Grippers on a robot arm are changed often, so their air tubes and switch cable need a plug-in point just above the wrist.

- Datum: x = 0 the arm's side face, z = 0 its lower end, y = 0 its middle.
- The arm is 50 mm wide with an 8 mm aluminium side wall that can be tapped. A window for tubes begins at z = 79.
- Below z = 0 the wrist stands out to x = 15.
- To be held: three bulkhead fittings for 6 mm tube, with M10 threads and nuts 16 mm across flats, and one M12 socket with a nut 14 mm across flats. All are plugged in from below.
- Someone may tug at a tube with 100 N.
- The arm moves at 3 m/s, so keep it light. 300 a year.

The tug decides the thickness. With the fittings 59 mm from the arm, 100 N bends the sheet at its corner with about 5.6 N m. Over 74 mm of width, 2.66 mm sheet sees 64 MPa, comfortable for DC01. So the bracket is one laser-cut L with a single bend, zinc-plated.

Its shelf lies 6 mm above the arm's end and reaches 74 mm out. The three fittings stand in a row at 24 mm pitch, which leaves 5.5 mm between the corners of their nuts. The socket sits nearer the arm at x = 31. All four are outside the wrist's 15 mm, so plugs go in straight from below.

The upright leg ends at z = 50, well under the tube window. Two M4 at z = 38 hold it to the side wall. A downward tug levers on the start of the bend, 27 mm below them, and loads them with about 220 N together.

The part in CadQuery (millimetres):

```python
"""Coupler bracket, drawn where it sits on the robot: the arm's side face is at x = -5, its middle at y = -191 and its lower end at z = 436."""

import cadquery as cq

GAUGE_12 = 2.66
COLUMN_X, STAGE_W = -30, 50
STAGE2_Y0 = -216
STAGE2_Y1 = -166
STAGE2_Z0 = 436
STAGE2_Y = (STAGE2_Y0 + STAGE2_Y1) / 2
COUPLER_X, COUPLER_Z, TOOL_SOCKET_X = 54, STAGE2_Z0 + 6, 26
CLEAR = {2.9: 3.4, 3: 3.4, 4: 4.5, 5: 5.5, 6: 6.6, 8: 9, 12: 13.5}

SOCKET_HOLE = 12.2
STAGE_RIGHT = COLUMN_X + STAGE_W / 2
COUPLER_SCREWS = [(STAGE2_Y - 9, COUPLER_Z + 32), (STAGE2_Y + 9, COUPLER_Z + 32)]
COUPLERS = [(COUPLER_X, y) for y in (STAGE2_Y - 24, STAGE2_Y, STAGE2_Y + 24)]
TOOL_SOCKET = (TOOL_SOCKET_X, STAGE2_Y - 24)  # for the grippers' switches

bracket = (
    cq.Workplane("XZ", origin=(0, STAGE2_Y, 0))
    .polyline([
        (STAGE_RIGHT, COUPLER_Z + 44),
        (STAGE_RIGHT, COUPLER_Z),
        (COUPLER_X + 15, COUPLER_Z),
        (COUPLER_X + 15, COUPLER_Z + GAUGE_12),
        (STAGE_RIGHT + GAUGE_12, COUPLER_Z + GAUGE_12),
        (STAGE_RIGHT + GAUGE_12, COUPLER_Z + 44),
    ])
    .close()
    .extrude(37, both=True)
)

# the bend, with an inside radius of the sheet's thickness
bracket = (
    bracket
    .edges(cq.selectors.NearestToPointSelector((STAGE_RIGHT, STAGE2_Y, COUPLER_Z)))
    .fillet(2 * GAUGE_12)
    .edges(cq.selectors.NearestToPointSelector((STAGE_RIGHT + GAUGE_12, STAGE2_Y, COUPLER_Z + GAUGE_12)))
    .fillet(GAUGE_12)
)

screw_holes = (
    cq.Workplane("YZ", origin=(STAGE_RIGHT, 0, 0))
    .pushPoints(COUPLER_SCREWS)
    .circle(CLEAR[4] / 2)
    .extrude(GAUGE_12)
)
floor = cq.Workplane("XY", origin=(0, 0, COUPLER_Z))
coupler_holes = floor.pushPoints(COUPLERS).circle(10.4 / 2).extrude(GAUGE_12)
socket_hole = floor.pushPoints([TOOL_SOCKET]).circle(SOCKET_HOLE / 2).extrude(GAUGE_12)

result = bracket.cut(screw_holes).cut(coupler_holes).cut(socket_hole)
```
